Inside a sealed crawler hull, one part ties two end plates together and carries the battery and two circuit-board supports; 120 are needed a year. From the hull's axis and mid-length, the plates' inner faces stand 96 mm to front and rear, each drilled for two M4 screws 10 mm either side and 30 mm below the axis; the plates sit in 78 mm bores that begin 78 mm from the middle and open below into a pocket 42 mm wide, 27.5 to 50.5 mm below the axis, with 10.5 mm corners, and the tube between is 114.6 mm inside. The supports stand 25.5 mm below the axis on M3 screws from underneath, 26 mm either side, 12 and 68 mm to the rear, while the 0.78 kg pack, 68 mm long and centred 43 mm forward, is tied to the part with a 20 mm strap and lies on 1 mm pads at that level, its 38 mm wide tunnel straddling two turning 10 mm shafts (12.5 mm either side, 12 mm below the axis) that it must not touch in any attitude.

The battery weighs under 8 N, so position matters more than strength. I mill a 9 mm plate, 192 mm long, in one piece with its ribs from 6061-T6, so the stock must be over 16 mm thick. The plate's 9 mm leaves 2.5 mm of metal above and below the M4 threads, which run 10 mm into each end.

The plate is 80 mm wide for the pack and the supports. It necks down to 32 mm for the last 20 mm at each end, because its lower corners must enter the 78 mm bores: they lie 38 mm from the axis, against 39. The 8.5 mm fillets at the neck reach further: where the bores begin, their lower corners lie 39.4 mm from the axis, and the fillets clear only because the pocket is open there, by 0.7 mm at the nearest.

Two ribs, 7 mm high and 60 mm long, stand inside the pack's tunnel with 0.1 mm of play a side. Without them the pack could slide the 1.5 mm that separates it from the shafts.

Pockets from below leave a 2.5 mm skin, and a window is cut under the shafts, both to save weight. Full thickness stays where the supports are screwed on. The ends are tapped in a jig.

CAD program (FreeCAD, mm):

```python
"""Keel."""

import FreeCAD as App
import Part
from FreeCAD import Vector

NZ = Vector(0, 0, -1)
SIDES = (1, -1)


def mirrored(*points):
    return [(s * p[0], *p[1:]) for p in points for s in SIDES]


PLATE_IN = 96
KEEL_TOP, KEEL_T, KEEL_RIB = -25.5, 9, 7
KEEL_SCREWS = mirrored((10, KEEL_TOP - KEEL_T / 2))
SADDLE_Y = (12, 68)
SADDLE_SCREW_X = 26
BATTERY_Y = -43
BATTERY_TUNNEL = 19
PITCH = {1.6: 0.35, 2: 0.4, 2.5: 0.45, 3: 0.5, 4: 0.7, 5: 0.8, 6: 1, 8: 1.25, 10: 1.5}
CLEARANCE = {1.6: 1.8, 2: 2.4, 2.5: 2.9, 3: 3.4, 4: 4.5, 5: 5.5, 6: 6.6}


def uprights(shape):
    """The straight edges along Z."""
    return [e for e in shape.Edges if abs(e.tangentAt(e.FirstParameter).z) > 0.999]


def box(x0, x1, y0, y1, z, height, r=0):
    """A box standing on z; r rounds its upright edges."""
    solid = Part.makeBox(abs(x1 - x0), abs(y1 - y0), height, Vector(min(x0, x1), min(y0, y1), z))
    return solid.makeFillet(r, uprights(solid)) if r else solid


def drilled(points, way, d, depth):
    return [Part.makeCylinder(d / 2, depth + 1, Vector(*p) - way, way) for p in points]


def tapped(points, way, m, depth):
    pitch = PITCH[m]
    r, core, floor = m / 2, (m - pitch) / 2, depth + 2 * pitch
    tools = []
    for p in points:
        p = Vector(*p)
        tools += [
            Part.makeCylinder(r, depth + 1, p - way, way),
            Part.makeCylinder(core, floor - depth, p + way * depth, way),
            Part.makeCone(core, 0, 0.6 * core, p + way * floor, way),
        ]
    return tools


def on_y(points, y):
    return [(x, y, z) for x, z in points]


KEEL_BOTTOM = KEEL_TOP - KEEL_T

part = box(-40, 40, -76, 76, KEEL_BOTTOM, KEEL_T)
part = part.fuse(box(-16, 16, -PLATE_IN, PLATE_IN, KEEL_BOTTOM, KEEL_T)).removeSplitter()
inner = [
    e for e in uprights(part)
    if abs(abs(e.CenterOfMass.x) - 16) < 0.01 and abs(abs(e.CenterOfMass.y) - 76) < 0.01
]
part = part.makeFillet(8.5, inner)
part = part.makeFillet(3, [e for e in uprights(part) if abs(abs(e.CenterOfMass.x) - 40) < 0.01])

part = part.cut(box(-16, 16, -68, 4, KEEL_BOTTOM, KEEL_T, 9))
part = part.cut([
    box(-36, 36, 18, 62, KEEL_BOTTOM, KEEL_T - 2.5, 6.5),
    box(-36, -19, -72, 6, KEEL_BOTTOM, KEEL_T - 2.5, 6.5),
    box(19, 36, -72, 6, KEEL_BOTTOM, KEEL_T - 2.5, 6.5),
])
for s in SIDES:  # these ribs stand in the pack's tunnel and keep it off the lay shafts
    part = part.fuse(box(s * 16, s * (BATTERY_TUNNEL - 0.1), BATTERY_Y - 30, BATTERY_Y + 30, KEEL_TOP, KEEL_RIB, 1))
part = part.removeSplitter()
for s in SIDES:
    part = part.cut(tapped(on_y(KEEL_SCREWS, s * PLATE_IN), Vector(0, -s, 0), 4, 10))
part = part.cut(drilled(mirrored(*[(SADDLE_SCREW_X, y, KEEL_TOP) for y in SADDLE_Y]), NZ, CLEARANCE[3], KEEL_T))

result = part.removeSplitter()
Part.show(result)
```
